The front cover of a robot's body is held at four points beside its frame posts. Design the piece that reaches from post to cover; twenty a year are needed. Measure from the post's axis, outboard, and from the deck next to it.

- The post's front face is 16 mm wide, with an M4 thread 40 mm from the deck.
- The cover's inner frame lies 4 mm ahead of that face. It brings a 10 mm locating peg at 15 outboard, 24 from the deck, and an M4 thread at 31 outboard, 24 from the deck, screwed from behind.
- Two pieces stand on a deck. Two hang upside down under another, on both sides of the robot.
- The cover may be bumped with 60 N, in the worst case all on one of these points.
- The piece must not turn on its post.

A 4 mm gap between two flat faces is filled best by a flat plate, so the lug is laser-cut from 4 mm aluminium 5052 and needs no bend. Being flat, it can be turned over to suit left, right, upright and hanging places.

One screw would let it turn. Its 16 mm wide foot therefore stands on the deck, which sets it square, and a single 5 mm hole at 40 mm holds it to the post.

The arm is 20 mm high and reaches 38 mm outboard. Its peg hole is 11 mm, which gives the 10 mm peg 1 mm of play, and the screw hole is 5.5 mm, so the cover can be shifted a little before it is tightened.

The weakest section is at the peg hole, where 9 mm of height is left. A 60 N push at the screw, 16 mm further out, gives 960 N mm over 24 mm³, or 40 MPa. That is well inside what this sheet bears.

The part in build123d (millimetres):

```python
"""Front lug, drawn lying flat: x runs outboard from the post's axis, y away from the deck.

PEG_Y, FRONT_SCREW_Y, POST_Y and POST_LUG_ENDS are measured from the robot's middle; less POST_Y, they count from the post's axis.
"""

from build123d import *

CLEAR = {3: 3.4, 4: 4.5, 5: 5.5, 6: 6.6}
PEG_Y = 87
PEG_D = 10
PEG_PLAY = 1
FRONT_SCREW_Y = 103
POST_Y = 72
POST_W = 16
POST_LUG_T, POST_LUG_SCREW, POST_LUG_ROW, POST_LUG_ARM, POST_LUG_ENDS = 4, 40, 24, 20, (110, 98)  # thickness; heights of post screw and arm's middle from the deck; arm's height; this lug ends at the first of the last two
end = POST_LUG_ENDS[0]
screw_y = FRONT_SCREW_Y

half, low, high = POST_W / 2, POST_LUG_ROW - POST_LUG_ARM / 2, POST_LUG_ROW + POST_LUG_ARM / 2
with BuildPart() as lug:
    with BuildSketch() as outline:
        Polygon((-half, 0), (half, 0), (half, low), (end - POST_Y, low), (end - POST_Y, high), (half, high), (half, POST_LUG_SCREW + half), (-half, POST_LUG_SCREW + half), align=None)
        fillet(outline.vertices(), 3)
    extrude(amount=POST_LUG_T)
    for place, d in (((0, POST_LUG_SCREW), CLEAR[4] + 0.5), ((PEG_Y - POST_Y, POST_LUG_ROW), PEG_D + PEG_PLAY), ((screw_y - POST_Y, POST_LUG_ROW), CLEAR[5])):
        with Locations(place):
            Hole(d / 2)

result = lug.part
```
